Close the base of a micro servo, hold its circuit board down and keep its lead from being torn out by a 5 N pull. X is measured from the output axis, Z up from the base.

The case above is 16.2 x 8.2 mm from X -4.1, seam at Z 4.2, with a rebate 0.3 mm wide and 0.5 deep inside its wall. The board's underside is at Z 4.6; it is backed from above at X -1.3 and 4.2, beyond Y ±3. The motor, 4 mm across, ends at X 7.69, Z 1.6.

The lead has three 0.8 mm cores side by side, already finished at both ends. A tongue of the case comes down to Z 0.25 in the near wall: 0.6 mm thick, 2.5 wide outside, 3.3 inside.

Screws are 0.9 mm. Two come from above at X -3.15, Y ±3.15, tips at Z 1.3. One enters from below at X 11.15, Y -3.15, head 1.5 x 0.55 mm. Make 200,000 a year.

With both ends finished, the lead can't be threaded through a small hole, so the near wall has an open notch and the lead is laid in. A bar across the floor stands 0.55 mm behind the tongue. As the cap closes, the 0.8 mm cores are squeezed by 0.25 mm. The grip is still to be tested at 5 N.

The cap is injection moulded in PA6, which takes formed threads without splitting easily. Floor and walls are 0.6 mm.

- Four ribs rise to Z 4.70 under the backed points of the board. Their pointed tips crush by 0.10 mm on a 0.4 mm board, and by 0.05 to 0.15 mm as its thickness varies by 0.05 mm either way. Ribs up to Z 4.63 would crush by only 0.03 mm, and a thin board would lie 0.02 mm loose.
- A rib ends 0.05 mm behind the motor, so the motor can't slide back.
- A 0.4 mm lip enters the case's rebate.
- Two posts take the upper screws, which bite over 2.9 mm.
- A corner notch 0.7 mm deep sinks the lower screw's head.

The part in CadQuery (millimetres):

```python
"""Bottom cap."""

import math
import cadquery as cq

LENGTH, WIDTH, CORNER_R = 16.2, 8.2, 0.5
NEAR_X = -4.1  # the end beside the output shaft
FAR_X, MIDDLE_X = NEAR_X + LENGTH, NEAR_X + LENGTH / 2
CAP_SEAM, COVER_SEAM = 4.2, 10.2
EDGE_R = 0.15
BASE_R = 0.25
WALL, INSIDE_R = 0.6, 0.2
DRAFT, SPIGOT_DRAFT = 0.5, 5
FIT = 0.02  # play at each side of the case's tongue in the notch
PLAY, LEAD_IN = 0.1, 0.1  # play of the other fits, and the chamfer at their mouths
LIP_W, LIP_H = 0.3, 0.4  # rebate between cap and middle case
RIB_W, RIB_TIP = 0.6, 0.15
SCREW_INSET = 0.95
NOTCH, NOTCH_DEPTH, NOTCH_R = 1.8, 0.7, 0.7
SEAT = 2.2  # reach of the pad above the screw head's notch
SCREW_HOLE_D = 1.0
PILOT_D = 0.7
CAP_PILOT_DEPTH = 3.5
SCREW_Y = WIDTH / 2 - SCREW_INSET
UPPER_SCREWS = [(NEAR_X + SCREW_INSET, SCREW_Y), (NEAR_X + SCREW_INSET, -SCREW_Y)]
LOWER_SCREW = (FAR_X - SCREW_INSET, -SCREW_Y)
SCREWS = [*UPPER_SCREWS, LOWER_SCREW]
STAGES = [(0.15, 9, 41), (0.15, 10, 42), (0.15, 12, 40), (0.2, 9, 30)]
CENTRE_PLAY = 0.02  # over the nominal centres
CENTRES = [module * (pinion + wheel) / 2 + CENTRE_PLAY for module, pinion, wheel in STAGES]
IDLER_X = CENTRES[3]
MOTOR_X = IDLER_X + CENTRES[0]
DECK_UNDER = COVER_SEAM - WALL
MOTOR_D = 4.0
MOTOR_L = 8.0
MOTOR_Z = DECK_UNDER - MOTOR_L
BOARD_T, BOARD_TOP, BOARD_CRUSH = 0.4, 5.0, 0.1  # the crush still holds a board that is 0.05 thin
BOARD_RIBS_X, BOARD_RIB_Y = (-1.3, 4.2), 3.0
CORE_D = 0.8
LEAD_PINCH = 0.25  # of the cores, between the middle case's tongue and the cap's bar
LEAD_NOTCH_W, DOVETAIL_W = 2.5, 3.3  # the notch in the cap's end wall, outside and inside
BAR_TOP = 2.1
BAR_LEAD_IN = 0.3
BAR_X = NEAR_X + WALL + CORE_D - LEAD_PINCH


def level(z):
    return cq.Workplane("XY", origin=(0, 0, z))


def lean(height):
    """How far a drafted wall moves in over that height."""
    return height * math.tan(math.radians(DRAFT))


def drafted(sketch, start, end, angle=DRAFT):
    """The sketch extruded from one level to another, up or down, narrowing as it goes."""
    return level(start).placeSketch(sketch).extrude(end - start, taper=angle)


def case_outline(inset=0.0):
    return (
        cq.Sketch()
        .push([(MIDDLE_X, 0)])
        .rect(LENGTH - 2 * inset, WIDTH - 2 * inset)
        .reset()
        .vertices()
        .fillet(max(CORNER_R - inset, INSIDE_R))
        .reset()
    )


def corners(screws, reach, radius):
    """Squares that take in the case's corner at each screw, as far as reach from its faces."""
    return (
        cq.Sketch()
        .push([(NEAR_X if x < MIDDLE_X else FAR_X, math.copysign(WIDTH / 2, y)) for x, y in screws])
        .rect(2 * reach, 2 * reach)
        .reset()
        .vertices()
        .fillet(radius)
        .reset()
    )


def screw_seat(screw):
    """The pad that carries a screw's head, round its post."""
    return corners([screw], SEAT, SEAT - SCREW_INSET)


def room_outline(inset=0.0, wall=WALL):
    """The inside of the case, with a post left in each screw's corner."""
    posts = corners(SCREWS, 2 * SCREW_INSET + inset, SCREW_INSET + inset)
    return case_outline(wall + inset).face(posts, mode="s")


def bore(diameter, depth, lead_in=LEAD_IN, angle=0.0):
    """The room of a hole that runs up from z = 0, with a chamfer at its mouth; with draft, it has that diameter at its end."""
    mouth = diameter / 2 + (depth - lead_in) * math.tan(math.radians(angle))
    return (
        cq.Workplane("XZ")
        .polyline([(0, 0), (mouth + lead_in, 0), (mouth, lead_in), (diameter / 2, depth), (0, depth)])
        .close()
        .revolve(360, (0, 0), (0, 1))
    )


def rib(depth, root, end, tip=0.0):
    """A rib along z, RIB_W by depth at its free end, where it may be pointed over the length of its tip."""
    shoulder = end - math.copysign(tip, end - root)
    grow = 2 * lean(abs(shoulder - root))
    whole = drafted(cq.Sketch().rect(RIB_W + grow, depth + grow), root, shoulder)
    if tip:
        whole = whole.union(drafted(cq.Sketch().rect(RIB_W, depth), shoulder, end, 45))
    return whole


def both_sides(places, y):
    return [(x, side * y) for x in places for side in (1, -1)]


def notch_section():
    """The cap's notch: the tongue with its play, and the lead's way between that and the bar."""
    narrow, wide = LEAD_NOTCH_W / 2 + FIT, DOVETAIL_W / 2 + 2 * FIT
    flare = (wide - narrow) / (WALL + FIT)
    # The flanks run on past the end wall, to clear it
    half = [(NEAR_X - WALL, narrow - WALL * flare), (NEAR_X + WALL + FIT, wide), (BAR_X, narrow)]
    points = [(x, -y) for x, y in half] + half[::-1]
    return cq.Sketch().polygon([*points, points[0]])


def cap_outside():
    """The bottom cap as a solid, up to its seam: all that its cavity forms."""
    cap = drafted(case_outline(), CAP_SEAM, 0).faces("<Z").edges().fillet(BASE_R)
    return cap.cut(level(0).placeSketch(corners([LOWER_SCREW], NOTCH, NOTCH_R)).extrude(NOTCH_DEPTH))


def cap_room():
    return drafted(room_outline(), CAP_SEAM, WALL).faces("<Z").edges().fillet(EDGE_R)


outside, room = cap_outside(), cap_room()
cap = outside.cut(room)
cap = cap.union(drafted(screw_seat(LOWER_SCREW), WALL, NOTCH_DEPTH + WALL).intersect(outside))

# Lip that enters the middle case
lip = drafted(room_outline(PLAY / 2, WALL - LIP_W), CAP_SEAM, CAP_SEAM + LIP_H, SPIGOT_DRAFT)
mouth = level(CAP_SEAM).placeSketch(case_outline(WALL)).extrude(LIP_H)
cap = cap.union(lip.cut(mouth))

# Ribs whose tips crush on the board and clamp it to its seat, and a rest behind the motor
board_rib = rib(2 * LIP_W, WALL, BOARD_TOP - BOARD_T + BOARD_CRUSH, RIB_TIP)
for x, y in both_sides(BOARD_RIBS_X, BOARD_RIB_Y + LIP_W):
    cap = cap.union(board_rib.translate((x, y, 0)))
motor_rest = rib(MOTOR_D / 2, WALL, MOTOR_Z - PLAY / 2)
cap = cap.union(motor_rest.rotate((0, 0, 0), (0, 0, 1), 90).translate((MOTOR_X, 0, 0)))

# Bar between the screw posts, and the open notch in which the lead is laid against it
bar = (
    cq.Workplane("XZ")
    .polyline([
        (BAR_X - PLAY, WALL),
        (BAR_X + RIB_W, WALL),
        (BAR_X + RIB_W - lean(BAR_TOP), BAR_TOP),
        (BAR_X + BAR_LEAD_IN, BAR_TOP),
        (BAR_X - PLAY, BAR_TOP - BAR_LEAD_IN - PLAY),
    ])
    .close()
    .extrude(SCREW_Y, both=True)
)
cap = cap.union(bar)
cap = cap.cut(drafted(notch_section(), CAP_SEAM, 0))
cap = cap.cut(level(CAP_SEAM).placeSketch(notch_section()).extrude(LIP_H))

pilot = bore(PILOT_D, CAP_PILOT_DEPTH, angle=DRAFT).rotate((0, 0, 0), (1, 0, 0), 180)
for x, y in UPPER_SCREWS:
    cap = cap.cut(pilot.translate((x, y, CAP_SEAM)))
cap = cap.cut(level(0).pushPoints([LOWER_SCREW]).circle(SCREW_HOLE_D / 2).extrude(CAP_SEAM))

result = cap
```
